Half the case of a toy's leg drive. Datum: the output axis on the case's joint plane; x into this half, y back, z up; mm.

- Motor: 20 across x, 15 high, 25 long; axis at z -23, face at y 8, body forward of it. Bosses 6 and 10. On its shaft a worm, 6.5 across, y 10 to 20.5.
- Output: journal 9.2, x 10.2 to 12, 20 rpm; gear 27.1 across.
- 2 mm pins end at x 11: (y, z) (16.5, -14.25), gear to x 1.6, 13 across; (16.1, -1.75), pinion to x 9.5, 7.6 across, 85 N, its wheel, 20.6 across, in the other half.
- The other half has 3.8 noses, 1.3 long, with holes for 2.3 screws, at (29.3, -22), (-18, 3.3) and (24.8, 10.7).
- Used in two places: on a post at x 18, y 21, top at z -27; and turned over, on one at x 18, y 13, meeting it at z 8.
- A hub turns beyond x 16.6.
- Greased; 200,000 a year.

The motor sets the width: 20 mm across, so the pocket is 10.3 mm deep in this half, under a 1.7 mm floor that ends at x 12, well short of the hub. ABS is enough for a bearing at 20 rpm, and moulding gives all bores in one piece, true to each other.

The side walls are 1.4 mm. A partition, 1.5 mm thick at the floor and 1.3 mm at the joint, stands against the motor's face and runs on over its top, so closing the case locks the motor.

The journal runs in a 9.4 mm bore. The pins sit in blind holes, 2.03 mm at the floor, in 4.6 mm bosses, whose faces stop 0.2 mm short of the gears and so set their end play.

Three ears, 3 mm thick, have sockets for the noses and 2.5 mm screw holes. There are two slotted feet, one for each way up, so one mould serves both places. The pocket's floor corners are rounded by 0.7 mm.

The model, in CadQuery:

```python
"""Gearbox right. It is built with x into this half, as in the brief, and then mirrored: the finished piece lies at -X."""

from math import acos, atan2, cos, degrees, dist, radians, sin, sqrt, tan
import cadquery as cq

DRAFT = 1
LEAST_DRAFT = 0.6
PLAY = 0.2  # between mouldings that must not bind
CLEAR = 2.5
NOSE_D, NOSE_H, FLOOR = 3.8, 1.3, 1.7  # a boss's nose locates in the other half's tube; FLOOR lies under the screw's head
WORM_WHEEL, FAST_PINION, MIDDLE_WHEEL, SLOW_PINION = (0.5, 24, 0), (0.5, 10, 0.35), (0.5, 40, -0.35), (0.6, 10, 0.35)
OUTPUT_GEAR = (0.6, 44, -0.35)
WORM_R = 2.75
WORM_MIDDLE = 8.5
MOTOR_130 = (20, 15, 25, 6, 10, 2)
CASE_IN, CASE_OUT, CASE_WALL, JOURNAL_D = 10.3, 12, 1.4, 9.2
CASE_SCREWS = [((29.3, -22), (24.6, -22)), ((-18, 3.3), (-13.6, 2.5)), ((24.8, 10.7), (22, 6.7))]  # each with its root on the wall
FEET, FOOT_X = [(21, -26), (13, 7)], 18  # the first bears the front gearbox, the second the rear one, which is turned over


def between(a, b):
    return a[0] * (a[1] + b[1]) / 2


def crossing(a, ra, b, rb):
    """The upper point that lies ra from a and rb from b."""
    d = dist(a, b)
    turn = atan2(b[1] - a[1], b[0] - a[0]) + acos((ra * ra + d * d - rb * rb) / (2 * ra * d))
    return a[0] + ra * cos(turn), a[1] + ra * sin(turn)


WORM_GAP = WORM_R + WORM_WHEEL[0] * WORM_WHEEL[1] / 2
MOTOR_AT = (8, -23)  # the posture motor's face, from the output axis
FAST_AT = (MOTOR_AT[0] + WORM_MIDDLE, MOTOR_AT[1] + WORM_GAP)
MIDDLE_AT = crossing((0, 0), between(OUTPUT_GEAR, SLOW_PINION), FAST_AT, between(MIDDLE_WHEEL, FAST_PINION))


def polar(centre, radius, angle):
    return centre[0] + radius * cos(radians(angle)), centre[1] + radius * sin(radians(angle))


def rod(at, start, end, d, draft):
    """A round along X, of diameter d at start, which widens toward end by its draft."""
    length = abs(end - start)
    return cq.Workplane(obj=cq.Solid.makeCone(
        d / 2, d / 2 + length * tan(radians(draft)), length, cq.Vector(start, *at), cq.Vector(end - start, 0, 0)))


def hull_wire(along, circles):
    """The outline that wraps circles (y, z, radius), listed anticlockwise."""
    ways = [degrees(atan2(q[1] - p[1], q[0] - p[0]) - acos((p[2] - q[2]) / dist(p[:2], q[:2]))) for p, q in zip(circles, circles[1:] + circles[:1])]
    wire = cq.Workplane("YZ", origin=(along, 0, 0)).moveTo(*polar(circles[0], circles[0][2], ways[-1]))
    for c, after, came, goes in zip(circles, circles[1:] + circles[:1], ways[-1:] + ways[:-1], ways):
        wire = (
            wire.threePointArc(polar(c, c[2], came + (goes - came) % 360 / 2), polar(c, c[2], goes))
            .lineTo(*polar(after, after[2], goes))
        )
    return wire.close().val()


def hull(circles, start, end, draft, more=0.0):
    """A plate or tub that wraps circles, each `more` larger; it widens toward end by its draft."""
    wire = lambda along, extra: hull_wire(along, [(a, b, r + more + extra) for a, b, r in circles])
    return cq.Workplane(obj=cq.Solid.makeLoft([wire(start, 0), wire(end, abs(end - start) * tan(radians(draft)))], True))


CASE_POCKET = [(-16.4, -29.9, 0.8), (21.5, -27.6, 3), (*MIDDLE_AT, 10.8), (0, 0, 14), (-16.4, -15.3, 0.8)]
CASE_BLEND = CASE_WALL / 2


def case_tub(floor, more):
    """The pocket's outline from the seam to a floor, `more` larger, and rounded there to suit."""
    return hull(CASE_POCKET, floor, 0, DRAFT, more).faces(">X").edges().fillet(CASE_BLEND + more)


def lead_in(at, mouth, d):
    """A chamfer at the mouth of a bore that runs toward +X."""
    return rod(at, mouth - 0.1, mouth + 0.5, d + 1, -45)


def foot_root(y, z):
    """The fillets at the root of a foot."""
    x, r = CASE_OUT - 0.05, CASE_BLEND
    m = r * (1 - sqrt(0.5))
    return (
        cq.Workplane("XZ", origin=(0, y, 0))
        .moveTo(CASE_OUT - 0.5, z + 1.9)
        .lineTo(x, z + 1 + r)
        .spline([(x + m, z + 1 + m), (x + r, z + 1)], includeCurrent=True)
        .lineTo(x + r, z - 1)
        .spline([(x + m, z - 1 - m), (x, z - 1 - r)], includeCurrent=True)
        .lineTo(CASE_OUT - 0.5, z - 1.9)
        .close()
        .extrude(3.3, both=True)
    )


def partition(inset):
    """The wall between the motor's room and the gears', with each side moved inward."""
    face, level = MOTOR_AT
    y0, y1, y2 = -20 + inset, face + 0.02 + inset, face + 1.6 - inset
    z0, z1, z2 = -35 + inset, level + 7.5 + inset, level + 9 - inset
    return [(y1, z0), (y2, z0), (y2, z2), (y0, z2), (y0, z1), (y1, z1)]


def gearbox_half():
    """The right half, which the noses of the left half's three ears locate."""
    face, level = MOTOR_AT
    pins = [(FAST_AT, 1.8), (MIDDLE_AT, 9.7)]
    screws = [at for at, _ in CASE_SCREWS]

    wall = (
        cq.Workplane("YZ", origin=(12, 0, 0))
        .polyline(partition(0)).close()
        .workplane(offset=-14)
        .polyline(partition(14 * tan(radians(LEAST_DRAFT)))).close()
        .loft(ruled=True)
    )
    pocket = hull(CASE_POCKET, CASE_IN, -1, DRAFT).cut(wall)

    case = case_tub(CASE_OUT, CASE_WALL)
    for at, root in CASE_SCREWS:
        case = case.union(hull([(*at, 3), (*root, 2)], 0, NOSE_H + FLOOR, -DRAFT))
    case = case.union(
        cq.Workplane("YZ", origin=(CASE_OUT - 0.5, 0, 0))
        .pushPoints(FEET)
        .rect(7.2, 2.1)
        .extrude(FOOT_X + 3 - (CASE_OUT - 0.5), taper=LEAST_DRAFT)
    )
    for y, z in FEET:
        case = case.union(foot_root(y, z))

    for solid in pocket.solids().vals():
        room = cq.Workplane(obj=solid).faces(">X").edges().fillet(CASE_BLEND)
        for at, x in pins:
            room = room.cut(rod(at, x, 12, 4.6, DRAFT))
        case = case.cut(room)

    # the output journal, and the motor's front and end bosses
    case = case.cut(cq.Workplane("YZ", origin=(5, 0, 0)).circle((JOURNAL_D + PLAY) / 2).extrude(8))
    case = case.cut(cq.Workplane("XZ", origin=(0, face + 2, 0)).center(0, level).circle((MOTOR_130[3] + 0.15) / 2).extrude(3))
    case = case.cut(
        cq.Workplane("XZ", origin=(0, face - MOTOR_130[2] + 1, 0)).center(0, level).circle((MOTOR_130[4] + 0.2) / 2).extrude(5)
    )
    case = case.cut(lead_in((0, 0), CASE_IN, JOURNAL_D + PLAY))
    for at, x in pins:
        case = case.cut(rod(at, 11.1, 0, 2.03, DRAFT)).cut(lead_in(at, x, 2.05))

    # sockets and screw holes in the ears
    ears = cq.Workplane("YZ", origin=(-1, 0, 0)).pushPoints(screws)
    case = case.cut(ears.circle((NOSE_D + 0.15) / 2).extrude(1 + NOSE_H))
    ears = cq.Workplane("YZ", origin=(-1, 0, 0)).pushPoints(screws)
    case = case.cut(ears.circle(CLEAR / 2).extrude(5))

    # open slots in the feet
    for y, z in FEET:
        case = case.cut(cq.Workplane("XY", origin=(FOOT_X + 3, y, z)).slot2D(6 + CLEAR, CLEAR).extrude(2, both=True))
    return case


half = gearbox_half()

result = half.mirror("YZ")
```
